- Holds the blade grid of a hand-worked fry cutter. It comes off daily for washing, without tools.
- Datum: cutting axis and the back face, which faces the potato.
- Blades: seven each way, pitch 10.8, 0.8 thick, 116 long, 13 deep, edges 0.2 inside the back face. For 15.5 at each end only the 6.5 nearest the edge remains.
- Two round-ended strips, 76 × 10 × 2.5, hold one set's ends, each with two M3 screws 54 apart; nothing may stand proud. They lie in notches in that set's edges, 2.5 deep and 11 wide, centred 50.65 from the axis.
- Clear window for eight 10 mm openings each way.
- Three M8 studs on the diagonals, 70 from the axis, with none at the top corner. They stand 29 out of the supporting face; washer and nut take 7.1.
- Load: 750 N from the potato, away from the support.
- Wet, salty, food contact. 20,000 a year.

A solid aluminium ring leaves no hollow for juice. It is gravity die cast in A356 with 2° of draft, machined on its back and chrome plated against salt and detergent.

The ring is 117 square outside and 85.6 inside. Its 19 thickness fits the studs, and the blades' spines lie 5.8 inside the front.

The slots are 0.9 wide, too fine to cast, so a saw cuts them right across, 6.7 deep. The narrow blade ends fill them, and cutting presses the blades onto the slot bottoms. Recesses 2.7 deep take the strips, with the M3 threads midway between slots.

The top corner has no stud, so each upper side is held only at its lower end. Taken as a cantilever with a quarter of the load, it sees 187 × 50 / (15 × 12.3² / 6) = 25 MPa below the slots, which leaves the casting room for the concentration at their corners.

The model, in FreeCAD:

```python
"""Blade frame, drawn 45° from its place in use: the top corner, without a stud, lies toward +x and +y."""

import math

import FreeCAD as App
import Part
from FreeCAD import Vector

M3 = 3
M3_CORE = 2.5
CELLS, OPENING, BLADE_T = 8, 10, 0.8
PITCH = OPENING + BLADE_T
TANG_W = 6.5
SUNK = 0.2  # edges and keepers lie this far inside the frame's back
SLOT_W, SLOT_DEPTH = BLADE_T + 0.1, TANG_W + SUNK
FRAME, FRAME_R, FRAME_DRAFT = 117, 8.5, 2
FRAME_T, FRAME_HOLE = 19, 8.5
WINDOW = CELLS * PITCH - BLADE_T
KEEPER_L, KEEPER_W, KEEPER_T, KEEPER_PLAY = 76, 10, 2.5, 0.3
KEEPER_AT, RECESS = (FRAME + WINDOW) / 4, KEEPER_T + SUNK
KEEPER_SPAN, KEEPER_TAP, KEEPER_DRILL = 5 * PITCH, 6.5, 8.5
KEEPER_HOLES = [(x, y) for x in (-KEEPER_AT, KEEPER_AT) for y in (-KEEPER_SPAN / 2, KEEPER_SPAN / 2)]
ROD_OFFSET = 70

Z = Vector(0, 0, 1)


def drafted_square(side, radius, draft):
    """A square block with rounded corners, FRAME_T high. Its sides lean inward when draft is above 0."""
    inset = FRAME_T * math.tan(math.radians(draft))
    half, core = side / 2, side / 2 - radius
    section = Part.makePolygon([
        Vector(-half, -core, 0),
        Vector(half, -core, 0),
        Vector(half - inset, -core, FRAME_T),
        Vector(-half + inset, -core, FRAME_T),
        Vector(-half, -core, 0),
    ])
    slab = Part.Face(section).extrude(Vector(0, 2 * core, 0))
    corner = Part.makeCone(radius, radius - inset, FRAME_T, Vector(core, core, 0), Z, 90)
    parts = [slab.rotated(Vector(), Z, 90)]
    parts += [corner.rotated(Vector(), Z, 90 * i) for i in range(4)]
    return slab.multiFuse(parts).removeSplitter()


def frame_casting():
    """The blade frame before it is machined: a solid ring, with no hollow for juice. Its back lies on z = 0."""
    block = drafted_square(FRAME, FRAME_R, FRAME_DRAFT)
    top_edges = [e for e in block.Edges if e.BoundBox.ZMin > FRAME_T - 0.1]
    return block.makeFillet(0.6, top_edges).cut(drafted_square(WINDOW, 0.5, -FRAME_DRAFT))


def keeper_recess(x):
    """The round-ended pocket for the keeper at x."""
    r = (KEEPER_W + KEEPER_PLAY) / 2
    s = (KEEPER_L + KEEPER_PLAY) / 2 - r
    a, b = Vector(x + r, -s, 0), Vector(x + r, s, 0)
    c, d = Vector(x - r, s, 0), Vector(x - r, -s, 0)
    outline = Part.Wire([
        Part.LineSegment(a, b).toShape(),
        Part.Arc(b, Vector(x, s + r, 0), c).toShape(),
        Part.LineSegment(c, d).toShape(),
        Part.Arc(d, Vector(x, -s - r, 0), a).toShape(),
    ])
    return Part.Face(outline).extrude(Vector(0, 0, RECESS))


casting = frame_casting()

rod_angles = [math.radians(a) for a in (135, 225, 315)]
result = casting.cut([
    Part.makeCylinder(FRAME_HOLE / 2, FRAME_T, Vector(ROD_OFFSET * math.cos(a), ROD_OFFSET * math.sin(a), 0))
    for a in rod_angles
])

# recesses that the keepers fill
result = result.cut([keeper_recess(x) for x in (-KEEPER_AT, KEEPER_AT)])

# the tangs fill the slots from end to end
slot_l = FRAME + 2
slots_at = [(i - (CELLS - 2) / 2) * PITCH for i in range(CELLS - 1)]
result = result.cut([
    Part.makeBox(SLOT_W, slot_l, SLOT_DEPTH, Vector(p - SLOT_W / 2, -slot_l / 2, 0)) for p in slots_at
])
result = result.cut([
    Part.makeBox(slot_l, SLOT_W, SLOT_DEPTH, Vector(-slot_l / 2, p - SLOT_W / 2, 0)) for p in slots_at
])

# tapped for the keepers' screws
result = result.cut([Part.makeCylinder(M3 / 2, RECESS + KEEPER_TAP, Vector(x, y, 0)) for x, y in KEEPER_HOLES])
result = result.cut([Part.makeCylinder(M3_CORE / 2, RECESS + KEEPER_DRILL, Vector(x, y, 0)) for x, y in KEEPER_HOLES])

Part.show(result)
```
